Each arm of a serving robot bolts on at the shoulder and must come off for shipping, then return with its forearm level. You are designing the fixed half of that joint; 300 a year.

It sits on the end of a square steel tube, 31.75 mm with a 2 mm wall, centred on the tube's axis. The arm brings a 4.76 mm plate with three M6 x 12 screws on a 52 mm circle, one at the top, and two 6 mm dowels on the same circle, one at the front and one at the back. A cable with an 8 mm plug passes through the middle, in a grommet that needs a 14 mm hole.

The bar with both flanges must slide through a sleeve of 68 mm bore. The worst load is a 74 N m twist about the tube's axis.

With a round bore to pass and a bolt circle to carry, the shape is a disc: 66 mm across, 1 mm clear of the sleeve all round. It is laser-cut from 7.94 mm S235 and welded on the tube's end.

Thickness follows from the screws. Through a 4.76 mm plate, an M6 x 12 has 7.24 mm left, which is 1.2 diameters of thread and still does not reach the back.

If the screws' grip slips, the dowels take the twist: 74/0.052 = 1.4 kN each, or 50 MPa of shear in a 6 mm pin. Their holes are reamed to 5.98 mm so that the pins stay here when the arm comes off. Reaming and tapping follow the welding, because heat would move the holes and tilt the forearm.

The 14 mm bore in the centre takes the cable's grommet.

CAD program (build123d, mm):

```python
"""Shoulder flange."""

import math
from build123d import *

SIDES = (1, -1)
DOWEL_PRESS = 0.02
PLATE_T = 7.94
DOWEL_D = 6
FLANGE_D = 66
FLANGE_PCD = 52
FLANGE_BORE = 14
FLANGE_HOLES = [(FLANGE_PCD / 2 * math.sin(k * math.tau / 3), FLANGE_PCD / 2 * math.cos(k * math.tau / 3)) for k in range(3)]
FLANGE_DOWELS = [(side * FLANGE_PCD / 2, 0) for side in SIDES]

with BuildPart() as flange:
    with BuildSketch():
        Circle(FLANGE_D / 2)
        Circle(FLANGE_BORE / 2, mode=Mode.SUBTRACT)
        with Locations(*FLANGE_HOLES):
            Circle(6 / 2, mode=Mode.SUBTRACT)  # M6
        with Locations(*FLANGE_DOWELS):
            Circle((DOWEL_D - DOWEL_PRESS) / 2, mode=Mode.SUBTRACT)
    extrude(amount=-PLATE_T)

result = flange.part
```
